Between the compression rows of a turbopump rotor stand fixed rows of inclined vanes, which pass gas downward to the next row. Design one half of such a row. Two halves meet round the rotor, which is in one piece, so each has to slide in from the side. Four rows per pump make 16,000 halves a year.

Heights are from the half's underside. The rotor's hub is 60 mm in diameter. Its blades, 107 mm across and inclined at 25°, end 1 mm below the underside and start again at 4 mm above it. They turn clockwise from above with their upper edges leading, so yours must lean the other way.

Outside, the half rests on a ring face from 108 to 110.9 mm. The ring above clamps it there and centres it in a 111 mm register.

Vacuum, up to 120 °C; only gas forces in normal running.

With 16,000 a year and 24 small vanes in each, I stamp the half from sheet in a progressive die: slot round each vane, bend it up, blank the outline. Milling vanes this thin one by one would take far too long. Sheet of 5052-H32, 0.76 mm thick, takes the 0.8 mm inside bend.

Every vane stays joined to a radial spoke along one side and is bent up to 32 degrees, all in the same direction. The spokes are 1.5 mm wide, except at the straight edges, where each half keeps about half a spoke. At its outer end a vane reaches 2.7 mm, so the blades above clear it by about 1.3 mm.

The inner ring has a 62 mm bore, 1 mm off the hub. The outer rim is 110.8 mm, an easy fit in the 111 mm register, and gives 1.4 mm of width to clamp. The straight edges are each cut back 0.04 mm, so two halves never jam against each other, and the corners are rounded 0.5 mm.

CAD program (FreeCAD, mm):

```python
"""Lower stator."""

import math

import FreeCAD as App
import Part
from FreeCAD import Vector

PLAY = 0.04
LOWER_STATOR = dict(high=3, root=66, angle=32, count=48)
STATOR_T, STATOR_RING, SPOKE, VANE_END, VANE_SLOT, VANE_BEND = 0.76, 2, 1.5, 52.5, 0.8, 0.8
REGISTER = 111

X, Z = Vector(1, 0, 0), Vector(0, 0, 1)


def stator_blank(row):
    ring = Part.makeCylinder(REGISTER / 2 - 0.1, STATOR_T)
    ring = ring.cut(Part.makeCylinder(row["root"] / 2 - STATOR_RING, STATOR_T))
    half = ring.common(Part.makeBox(REGISTER, REGISTER / 2, STATOR_T, Vector(-REGISTER / 2, PLAY, 0)))
    corners = [e for e in half.Edges if e.BoundBox.ZLength > STATOR_T / 2]
    return half.makeFillet(0.5, corners)


def vane_window(row, inset=0):
    """The opening beside the spoke that lies along x; inset by the slot, the flat vane."""
    slope, edge = math.tan(2 * math.pi / row["count"]), SPOKE / 2
    inner, outer = row["root"] / 2 + inset, VANE_END - inset
    points = [Vector(inner, edge, 0), Vector(outer, edge, 0)]
    points += [Vector(x, x * slope - edge - inset, 0) for x in (outer, inner)]
    return Part.Face(Part.makePolygon(points + points[:1]))


row = LOWER_STATOR

flat, angle = vane_window(row, VANE_SLOT).extrude(Z * STATOR_T), row["angle"]
root = (SPOKE + VANE_SLOT) / 2
hinge = Vector(0, root, STATOR_T + VANE_BEND)
allowance = math.radians(angle) * (VANE_BEND + 0.4 * STATOR_T)
beyond_root = Part.makeBox(REGISTER, REGISTER, STATOR_T, Vector(0, root, 0))

leaf = flat.translated(Vector(0, -allowance, 0)).common(beyond_root)
foot = flat.cut(beyond_root)
bend = max(foot.Faces, key=lambda f: f.CenterOfMass.y).revolve(hinge, X, angle)
vane = foot.multiFuse([bend, leaf.rotated(hinge, X, angle)]).removeSplitter()

spokes = [360 / row["count"] * n for n in range(row["count"] // 2)]
window = vane_window(row).extrude(Z * STATOR_T)
half = stator_blank(row).cut([window.rotated(Vector(), Z, a) for a in spokes])
half = half.multiFuse([vane.rotated(Vector(), Z, a) for a in spokes]).removeSplitter()

result = half
Part.show(result)
```
